Four leads climb the back of a steel column under a folded aluminium duct. At each mouth of the duct the leads would rub on a 1 mm sheet edge, and their weight would pull on the plugs below. One part per mouth must prevent both.

- Duct, inside: 34 mm wide, 10 mm deep, 1 mm corner radius. Its open side is closed by the flat column wall.
- Leads, measured from the duct's middle: 5 mm diameter at +12, 8 mm at +4.5, 8 mm at −4.5, 4 mm at −12. They run at half the duct's depth.
- The leads are laid in from the open side, never threaded through.
- Grip each lead without cutting its sheath, and fill the rest of the mouth.
- 120 a year, for dry indoor use.

Gripping four sheaths of different size without harm calls for rubber. The part has one constant section, so it is cut from 6 mm sheet and needs no mould. It is bonded into the duct's mouth.

Its outline is the duct's inside, 34 × 10 mm with 1 mm corners. Each lead gets a slot that opens toward the column wall and ends in a half round at mid-depth, so the lead is simply pressed in sideways. The slots are 0.6 mm narrower than their leads: 4.4, 7.4, 7.4 and 3.4 mm. That squeeze is the grip.

At least 1.6 mm of rubber remains between neighbouring slots, and 1.3 mm behind the two large ones. Once the duct is screwed on, the column wall keeps the leads in their slots. The rubber alone does not fill the mouth, though. Between lead and wall each slot stays open: 3 mm deep at the 4 mm lead, 2.5 mm at the 5 mm lead and 1 mm at the two large ones. So does a gap of about 1 mm² at each end, where the duct's sides bend out into its flanges. So the rest is filled with silicone, flush and over the full 6 mm, once the leads are pressed in and just before the duct is screwed on. It takes about 0.3 ml a mouth, of a neutral-cure kind that does not attack the metal. The ends would need it even if the slots closed behind their leads. A lead that is changed later must first be cut free, and its slot filled afresh.

CAD program (CadQuery, mm):

```python
"""Duct grommet. Keeps the leads off the edge of the duct's mouth, and grips each in a slot. y = 0 lies on the column wall; silicone fills the gaps left there."""

import cadquery as cq

DUCT_W = 34
DUCT_D = 10
DUCT_GROMMET_T, DUCT_LANES = 6, {"lift": (12, 5), "left": (4.5, 8), "right": (-4.5, 8), "stop": (-12, 4)}  # place and diameter of each lead
SHEET = 1


def slot(a, b, width):
    length = b[1] - a[1] + width
    return cq.Workplane("XY").center((a[0] + b[0]) / 2, (a[1] + b[1]) / 2).slot2D(length, width, 90)


part = (
    cq.Workplane("XY")
    .box(DUCT_W, DUCT_D, DUCT_GROMMET_T, centered=(True, False, False))
    .edges("|Z")
    .fillet(SHEET)
)
for x, d in DUCT_LANES.values():
    part = part.cut(slot((x, 0), (x, DUCT_D / 2), d - 0.6).extrude(DUCT_GROMMET_T))

result = part
```
